Two table aprons, 21 mm thick and 90 mm deep, meet a leg at right angles, with their inner faces 21.5 mm outward of the leg's axis. On the diagonal between them the leg has a flat, 38 mm from its axis, and out of it an M8 stud points 50 mm toward the table's middle, 40 mm below the underside of the top. The part to be designed, one of 1,200 a year, ties the two aprons together and takes the stud's 2 kN pull, so that the leg is drawn onto the apron ends; it must not touch the flat, and the nut must stay within reach of a spanner in a furnished room.

A straight strip across the corner does both jobs. I mitre it at 45°, so the stud's pull presses its ends onto the aprons.

Its length sets its distance from the leg. At 190 mm along the long face, the near face stands 5.6 mm clear of the flat; at 180 mm only 0.6 mm would be left. Behind the 21 mm thickness, 23 mm of stud remains for washer and nut.

Maple strip, 66 mm deep, carries the pull: 2,000 × 169 / 4 = 84.5 N·m over 56 × 21² / 6 = 4,100 mm³ is 21 MPa, about a fifth of its strength. The stud's hole is 10 mm.

Three 4 × 35 mm countersunk screws hold each end. They go in square to the long face, so one flat jig drills every hole, and reach 13 mm deep into the 21 mm apron.

The model, in OpenSCAD:

```openscad
/*
Corner brace, drawn as the table lies top down: z runs from the underside of the top toward the feet.

The long face, at y = 0, looks toward the table's middle; the leg is toward +y.
*/

$fn = 96;
eps = 0.01;

BRACE_SCREW = [4, 35, 2.8];
BOLT_Z = 40;
BOLT_HOLE = 10;
STRIP_T = 21;
BRACE_L = 190;
BRACE_H = 66;
BRACE_SCREW_IN = 16;
BRACE_SCREW_Z = [13, 33, 53];
BRACE_HOLE = 4.5;
BRACE_SCREWS = [for (hand = [1, -1], z = BRACE_SCREW_Z) [hand * (BRACE_L / 2 - BRACE_SCREW_IN), z]];

half = BRACE_L / 2;

// a fastener whose head looks toward -y
module face_in(x, z) {
    translate([x, 0, z]) rotate([-90, 0, 0]) children();
}

module hole(d) {
    translate([0, 0, -eps]) cylinder(d = d, h = STRIP_T + 2 * eps);
}

// 90 degree countersink
module csk_hole(d, csk_d) {
    hole(d);
    translate([0, 0, -eps]) cylinder(r1 = csk_d / 2 + eps, r2 = 0, h = csk_d / 2 + eps);
}

difference() {
    linear_extrude(BRACE_H)
        polygon([[-half, 0], [half, 0], [half - STRIP_T, STRIP_T], [STRIP_T - half, STRIP_T]]);

    face_in(0, BOLT_Z) hole(BOLT_HOLE);

    for (p = BRACE_SCREWS)
        face_in(p[0], p[1]) csk_hole(BRACE_HOLE, 2 * BRACE_SCREW[0]);
}
```
